- Closes the back of a vacuum robot drive and carries its pump port and its connector plate.
- Levels count outward from the roof of the stator room.
- Housing: 128 mm bore up to 8, then a 152 mm recess up to 17; six M3 threads on 144 mm from 55°.
- Motor can: 95.9 mm head ring from 0 to 6, not to be squeezed endwise. It parts the chamber's vacuum, inside, from the stator room. The shaft turns inside it, up to 1.5.
- Pump tee on the outer face: 24 mm bore, centred at radius 46, -27°; four M3 screws on 47 mm, the first 45° off that radius.
- Connector plate there: 60 mm across, at radius 42.5, -148°; six M3 screws on 52 mm, the first 30° off that radius. Its 36 mm board and screw hang 7.1 mm below it, and two cable plugs come up to them from the stator room.
- Stator board: its top lies 5.4 mm below the roof. The motor's leads rise from it at radius 54, 20° to 33°, and bend over to a tie at 45°; their bends and the tie's head need room above the roof.
- Room air outside. In service, one bar may stand between chamber and stator room, either way.
- 300 a year, baked at 80 °C.

Three pressures meet here, and the ports sit partly over the wrong one. The stator room lies outside the can, beyond radius 48, while the tee and connector plate are centred inside that. Each therefore gets a well 9 mm deep from outside, and a slot 9 mm wide at radius 54.5 joins the well to the stator room. The slots leave 2 mm of wall round the can's bore.

Under the wells, 1.8 mm of metal remains toward the chamber's vacuum. Taken as a clamped disc, the 38 mm well sees 0.75 x 0.1 x (19 / 1.8)² = 8 MPa at one bar, which is little for 6061-T6.

The can's bore is 6.2 mm deep, so its ring floats by 0.2 mm. A spigot with an O-ring groove seals the housing. The wire slot's lower edge is chamfered, because the cables slide over it.

Spigot and can seat are turned in one chucking; wells, slots and holes are milled from both sides. The aluminium stays bare.

The model, in build123d:

```python
"""End cover. Closes the rotor space and the stator room."""

import math
from collections import namedtuple
from build123d import *

Groove = namedtuple("Groove", "width depth")
Screws = namedtuple("Screws", "standard d length places thread_depth vented", defaults=[0, False])
WIDE_FIT = 0.1
COVER_PLAY = 0.2
EDGE = 0.5
FINE_EDGE = 0.3
LEAD_IN = 1  # chamfer that an O-ring passes
CAP_SCREW = "ISO4762"
PITCH = {2: 0.4, 2.5: 0.45, 3: 0.5, 4: 0.7, 5: 0.8}
CLEARANCE = {2: 2.4, 2.5: 2.9, 3: 3.4, 4: 4.5, 5: 5.5}
COUNTERBORE = {2.5: 5, 3: 6, 4: 7.5, 5: 9.5}
HEAD_SINK = {3: 3.2, 5: 5.5}  # counterbores that bring a cap screw's head under the face
GLAND = {1: Groove(1.4, 0.75), 1.5: Groove(2, 1.15), 2: Groove(2.7, 1.5), 5: Groove(6.5, 3.8)}  # by O-ring cord: squeezed 23 to 25%
PISTON_CORD = 2  # of the O-rings round spigots
PISTON_DROP = 2 * GLAND[PISTON_CORD].depth
TIE_CIRCLE = 144
TIE_ANGLE = 25
COVER_D, COVER_T, COVER_RIM_T = 152, 17, 9
TEE_R = 46
TEE_ANGLE = -27
TEE_CIRCLE = 47
STEM_BORE = 24
PUMP_WELL_H = 9  # the well under the tee
PLATE_R = 42.5
PLATE_ANGLE = -148
PLATE_CIRCLE = 52
WELL_D, WELL_H = 38, 9  # wiring well under the plate
WAY_R, WAY_W, WAY_H, PUMP_WAY_L, WIRE_WAY_L = 54.5, 9, 12, 25, 30  # the end cover's slots, from the stator room up into its wells
CAP_ANGLE = -5
STATOR_D = 128
CAN_D = 96
CAN_FLOAT = 0.2
CAN_RING_H = 6
STATOR_BOARD_ANGLES = (CAP_ANGLE - 60, CAP_ANGLE)  # where each motor's stator board begins: reach motor, turn motor; the turn motor lies under this cover
PAD_RELIEF, PAD_RELIEF_R, PAD_RELIEF_FROM, PAD_RELIEF_ARC = Groove(11, 3.5), 55.5, 26, 25  # the pocket over the leads' pads on the stator board, for the leads' bends and their tie's head


def polar(r, angle):
    return r * math.cos(math.radians(angle)), r * math.sin(math.radians(angle))


def circle(d, count, first=0):
    return [polar(d / 2, first + 360 * k / count) for k in range(count)]


CENTRE = [(0, 0)]
TEE_SCREWS = Screws(CAP_SCREW, 3, 14, circle(TEE_CIRCLE, count=4, first=-45), thread_depth=6)
COVER_SCREWS = Screws(CAP_SCREW, 3, 12, circle(TIE_CIRCLE, count=6, first=TIE_ANGLE + 30), thread_depth=7.5)
PLATE_SCREWS = Screws(CAP_SCREW, 3, 10, circle(PLATE_CIRCLE, count=6, first=30), thread_depth=6)
DOWNWARD = (Align.CENTER, Align.CENTER, Align.MAX)
TEE = Rot(0, 0, TEE_ANGLE) * Pos(TEE_R, 0)
PLATE = Rot(0, 0, PLATE_ANGLE) * Pos(PLATE_R, 0)


def level(z):
    """A face that looks up."""
    return Pos(0, 0, z)


def on(face, points):
    return [Pos(point) * face for point in points]


def half_section(*corners):
    """The half section of a turned piece from its corners (diameter, z) or (diameter, z, chamfer)."""
    spots = [Vector(c[0] / 2, c[1]) for c in corners]
    points = []
    for k, (corner, spot) in enumerate(zip(corners, spots)):
        neighbours = spots[k - 1], spots[(k + 1) % len(spots)]
        points += [spot + (n - spot).normalized() * corner[2] for n in neighbours] if len(corner) == 3 else [spot]
    with BuildSketch(Plane.XZ) as section:
        Polygon(*points, align=None)
    return section.sketch


def piston_groove(d, z, fit=WIDE_FIT):
    """Corners, going up, of an O-ring groove round a spigot."""
    half = GLAND[PISTON_CORD].width / 2
    return (d - fit, z - half), (d - PISTON_DROP, z - half), (d - PISTON_DROP, z + half), (d - fit, z + half)


def drilled(face, points, d, depth):
    with Locations(*on(face, points)):
        Cylinder(d / 2, depth, align=DOWNWARD, mode=Mode.SUBTRACT)


def tapped(face, screws):
    """Blind threads, with the tap drill three pitches deeper."""
    drilled(face, screws.places, screws.d, screws.thread_depth)
    drilled(face, screws.places, screws.d - PITCH[screws.d], screws.thread_depth + 3 * PITCH[screws.d])


def cleared(face, screws, depth):
    drilled(face, screws.places, CLEARANCE[screws.d], depth)


def counterbored(face, screws, depth, head_depth=None):
    cleared(face, screws, depth)
    drilled(face, screws.places, COUNTERBORE[screws.d], head_depth or HEAD_SINK[screws.d])


def stator_way(angle, length):
    """A slot in the roof of a stator's room."""
    with BuildSketch() as way:
        with Locations(Rot(0, 0, angle) * Pos(WAY_R, 0)):
            SlotOverall(length, WAY_W, rotation=90)
    return way.sketch


def pad_relief(motor):
    """Over the leads' pads of the reach motor (1) or the turn motor (2)."""
    start = STATOR_BOARD_ANGLES[motor - 1] + PAD_RELIEF_FROM
    with BuildSketch() as relief:
        SlotArc(Edge.make_three_point_arc(*[polar(PAD_RELIEF_R, start + PAD_RELIEF_ARC * k / 2) for k in range(3)]), PAD_RELIEF.width)
    return relief.sketch


roof, ledge = CAN_RING_H + CAN_FLOAT, COVER_T - COVER_RIM_T
spigot, rim, top = STATOR_D - WIDE_FIT, COVER_D - COVER_PLAY, level(COVER_T)
with BuildPart() as cover:
    revolve(half_section(
        (0, roof), (CAN_D, roof), (CAN_D, 0, LEAD_IN),
        (spigot, 0, EDGE), *piston_groove(STATOR_D, ledge / 2), (spigot, ledge),
        (rim, ledge, FINE_EDGE), (rim, COVER_T, FINE_EDGE), (0, COVER_T)), Axis.Z)
    counterbored(top, COVER_SCREWS, COVER_RIM_T)
    with Locations(TEE):
        drilled(top, CENTRE, STEM_BORE, PUMP_WELL_H)
        tapped(top, TEE_SCREWS)
    extrude(stator_way(TEE_ANGLE, PUMP_WAY_L), WAY_H, mode=Mode.SUBTRACT)
    with Locations(PLATE):
        drilled(top, CENTRE, WELL_D, WELL_H)
        tapped(top, PLATE_SCREWS)
    extrude(stator_way(PLATE_ANGLE, WIRE_WAY_L), WAY_H, mode=Mode.SUBTRACT)
    chamfer(cover.edges(Select.LAST).group_by(Axis.Z)[0], EDGE)  # the harnesses slide over this edge
    extrude(pad_relief(2), PAD_RELIEF.depth, mode=Mode.SUBTRACT)

result = cover.part
```
